- Purpose: keeps splashes and hay out of a robot's chassis where a lift actuator passes through the front wall.
- Datum: the actuator tube's centre at rest.
- Actuator tube: 40 in diameter. At the wall it rises by up to 17 while lifting, and tilts about 4°.
- Opening in the wall: 70 wide, from 23 below the datum to 90 above.
- Four M5 screws: x ±48, at 13 below and 80 above.
- A fixed tube passes through the same wall; its top is 28 below the datum.
- Outdoors: dung, ammonia, frost, sun and the hose.
- Quantity: 25 a year.

A bellows would need a mould for 25 pieces a year. The tube moves only 17 mm here, so a flat diaphragm will do. EPDM stands weather and ammonia; I cut it from 3 mm sheet.

- The hole is 40, like the tube, so the rubber lies round it at rest. A hole of 39 would grip the tube, but the tube would then spread the slit by up to 3.
- The slit runs up from the hole. It is a knife cut that takes out no rubber, so its lips close at rest. A slit 3 mm wide would stand open above the tube for 19.5, and let splashes and hay in while the robot sweeps.
- The slit ends in a punched 3 mm hole, centred 38 above the datum, so that it doesn't tear on. The raised tube's top reaches 37, so the lips part and are not torn. At rest only this small hole stays open.
- The sheet is 122 wide and laps 26 over each side of the opening and 15 over its top.
- Below, the lap is only 3, because the fixed tube begins 2 mm further down.

While the actuator is raised the hole stands open below the tube, by up to 17 mm. That is short, and the robot isn't sweeping then.

The program draws the slit 0.1 wide only to show it; I make it with a single cut of the knife.

CAD program (build123d, mm):

```python
"""Port seal. A diaphragm that fits round the actuator's tube; its slit, a knife cut, lets the tube swing up.
y is the height above the floor, with the tube's centre at y = 135; the face at z = 0 lies on the wall."""

from build123d import *

CLEAR = {3: 3.4, 4: 4.5, 5: 5.5, 6: 6.6, 8: 9, 10: 11, 12: 13, 14: 15.5}  # clearance holes, ISO 273
PORT_W = 70
SEAL_T, SEAL_SLIT, SEAL_Z, SEAL_SCREWS = 3, 38, (109, 240), [(x, z) for x in (-48, 48) for z in (122, 215)]
LIFT_EYES = ((-40, 135), (-345, 135))
LIFT_TUBE = 40
# The slit is a single knife cut, drawn this wide only to show it; the hole punched at its end lies SEAL_SLIT above the tube's centre
SLIT_W, SLIT_END_D = 0.1, 3


def holes(d, *points):
    with Locations(*points):
        Circle(d / 2, mode=Mode.SUBTRACT)


with BuildPart() as p:
    with BuildSketch():
        with Locations((0, sum(SEAL_Z) / 2)):
            RectangleRounded(PORT_W + 52, SEAL_Z[1] - SEAL_Z[0], 8)
        holes(LIFT_TUBE, (0, LIFT_EYES[0][1]))
        holes(SLIT_END_D, (0, LIFT_EYES[0][1] + SEAL_SLIT))
        with Locations((0, LIFT_EYES[0][1] + SEAL_SLIT / 2)):
            Rectangle(SLIT_W, SEAL_SLIT, mode=Mode.SUBTRACT)
        holes(CLEAR[5], *SEAL_SCREWS)
    extrude(amount=SEAL_T)

result = p.part
```
